Inside a toy kitten's head a small tongue rocks on two trunnions, pulled by a coil and returned by a spring. This part holds coil and spring and keeps the trunnions in. Dimensions are in mm from the tongue's pivot.

The trunnions are 1.4 across. They lie in slots 1.55 high, open to the rear, in two cheeks of the face shell at 3.8 either side. The face has two screw bosses at 6.6 either side and 7.5 up, which end 4.8 behind the pivot and take 1.7 thread-forming screws. The coil is 7 across and 1.8 thick with a 3.2 bore; it must sit 8.5 up, on the side toward the tongue. The spring, 2.4 outside with 0.1 wire, sits 3.3 up and is 3.6 long when fitted.

Keep above the neck plate, 1.0 below the pivot, within 9.3 either side, and ahead of the speaker, 9.8 behind the pivot. Low down the room is shorter: two neck-screw bosses of the head's rear shell, 4.4 either side, rise to 0.45 below the pivot and end 6.3 behind it. The drive torque is only 0.05 mN m. Make 200,000 a year.

With 0.05 mN m the forces are negligible; position is what counts. One flat plate, 1.4 mm thick, lies against the two bosses, so coil, spring and trunnions all take their distance from the same face. Its back lies 6.2 mm behind the pivot, 0.1 mm ahead of the neck-screw bosses, so it can't grow thicker there.

Two fingers, 1.1 × 1.3 mm, run 4.0 mm forward into the cheeks' slots and stop 0.08 mm from the trunnions. They close the slots without pinching the tongue, which a coil this weak couldn't free.

A 3.1 mm spigot centres the coil. It is 1.4 mm high, lower than the coil, so it never meets the tongue. A short cone, 2.1 mm at its base, enters the spring and keeps it in place.

All of these stand on the front face, so an ABS injection moulding draws straight out of a two-part tool. Two 1.9 mm holes take the screws, and the plate is 17.2 mm wide.

The part in CadQuery (millimetres):

```python
"""Coil bracket. Its front face is z = 0, and y = 0 is level with the tongue's pivot."""

import cadquery as cq

SIDES = (1, -1)
WALL = 1.4
RIB = 1.0
CLEAR_D = 1.9
PLAY = 0.1
MOUTH_Y = 0.1
MOUTH_Z = 42.4
TRUNNION_D, CHEEK_X = 1.4, 3.8
COIL_ARM = 8.5
COIL_BORE = 3.2
COIL_L = 1.8
SPRING_ARM = 3.3
BRACKET_Y = 4.9
BRACKET_SCREWS = [(s * 6.6, 49.9) for s in SIDES]

screws = [(x, z - MOUTH_Z) for x, z in BRACKET_SCREWS]
bracket = (
    cq.Workplane("XY")
    .polyline([(-5, -0.7), (5, -0.7), (8.6, 5.5), (8.6, 9.4), (3, 12.4), (-3, 12.4), (-8.6, 9.4), (-8.6, 5.5)])
    .close()
    .extrude(-WALL)
    .edges("|Z")
    .fillet(0.8)
    .faces(">Z")
    .workplane(origin=(0, 0, 0))
    .pushPoints(screws)
    .hole(CLEAR_D)
)
fingers = (  # fingers that close the trunnion slots
    cq.Workplane("XY")
    .pushPoints([(s * CHEEK_X, 0) for s in SIDES])
    .rect(RIB + 0.1, TRUNNION_D - 0.1)
    .extrude(BRACKET_Y - MOUTH_Y - TRUNNION_D / 2 - 0.08, taper=1)
)
coil_boss = cq.Workplane("XY").center(0, COIL_ARM).circle((COIL_BORE - PLAY) / 2).extrude(COIL_L - 0.4)
spring_boss = cq.Workplane(obj=cq.Solid.makeCone(1.05, 0.75, 0.9, pnt=cq.Vector(0, SPRING_ARM, 0)))

result = bracket.union(fingers).union(coil_boss).union(spring_boss)
```
